This pipe carries a cornet's air round the front of the instrument, from the upper mouthpipe down to the lower tubing.

- Datum: the lower end, which points back towards the player and enters a socket 12.05 mm in bore and 5 mm deep.
- The upper end also points back. It lies 91.25 mm from the lower one across the bend's plane, and 12.5 mm further back. It slips 6 mm over a pipe 10.95 mm outside.
- Length along the centre line: about 210 mm, for tuning.
- A brace socket stands 28.5 mm from the lower end, and a finger hook with a 20 mm foot is centred 31 mm from the upper end. Both want tube that is straight or nearly so.
- A water key with a 3 mm hole sits on the outside of the lower curve, 32.5° round from where the curve begins.
- The bender handles parallel tube only.
- 1,000 a year.

Only parallel tube can be bent here, so the pipe keeps one size all the way: drawn cartridge brass, 12 mm outside with a 0.5 mm wall. The 11 mm bore slips over the 10.95 mm mouthpipe, and the outside fits the 12.05 mm socket.

From the lower end it runs 32 mm straight, turns 60° at 40 mm radius and 120° at 47.5 mm, then runs 38 mm straight. That adds up to 32 + 41.9 + 99.5 + 38 = 211 mm and lands the upper end where it is asked for. The straights carry nearly all of both seats; the hook's foot runs 3 mm onto the bend, where solder fills a gap of under 0.1 mm. Both radii are more than three diameters, so the bends are easy.

The 3 mm drain is drilled after bending, 32.5° into the lower curve; drilled earlier, it would stretch. The outside is silver plated.

The part in CadQuery (millimetres):

```python
"""Leadpipe. The origin is the centre of the lower curve; the lower end lies at (-32, -40, 0) and points to -X."""

from math import cos, radians, sin
import cadquery as cq

WALL = 0.5
LAP = 3
PITCH = 24.5
ELBOW_R = 8
INLET_X = PITCH + ELBOW_R  # where the elbow behind the third valve ends
REDUCER_X = -INLET_X - 2 * LAP
LEAD_D = 12
LEAD_X = -75.5
LEAD_R = (40, 47.5)
LEAD_TURN = 60
LEAD_END_X = -31
REDUCER_L = 10
REDUCER_SOCKET = 5
LEAD_TOP_X = LEAD_X + (LEAD_R[1] - LEAD_R[0]) * sin(radians(LEAD_TURN))
INLET_L = REDUCER_X - REDUCER_L + REDUCER_SOCKET - LEAD_X
DRAIN_D = 3
DRAIN_ANGLE = 180 - 219 - 18.5

# The centre line, in the XY plane
turn = radians(LEAD_TURN)
top = (LEAD_TOP_X - LEAD_X, LEAD_R[1] + (LEAD_R[1] - LEAD_R[0]) * cos(turn))
path = (
    cq.Workplane("XY")
    .moveTo(-INLET_L, -LEAD_R[0])
    .hLine(INLET_L)
    .tangentArcPoint((LEAD_R[0] * sin(turn), -LEAD_R[0] * cos(turn)), relative=False)
    .tangentArcPoint((-top[0], top[1]), relative=False)
    .hLine(LEAD_TOP_X - LEAD_END_X)
)

pipe = (
    cq.Workplane("YZ", origin=(-INLET_L, -LEAD_R[0], 0))
    .circle(LEAD_D / 2)
    .circle(LEAD_D / 2 - WALL)
    .sweep(path)
)

# The drain hole leads outward from the centre line of the bow
way = cq.Vector(cos(radians(DRAIN_ANGLE)), sin(radians(DRAIN_ANGLE)), 0)
drain = (
    cq.Workplane(cq.Plane(origin=way * LEAD_R[0], xDir=(0, 0, 1), normal=way))
    .circle(DRAIN_D / 2)
    .extrude(LEAD_D)
)

result = pipe.cut(drain)
```
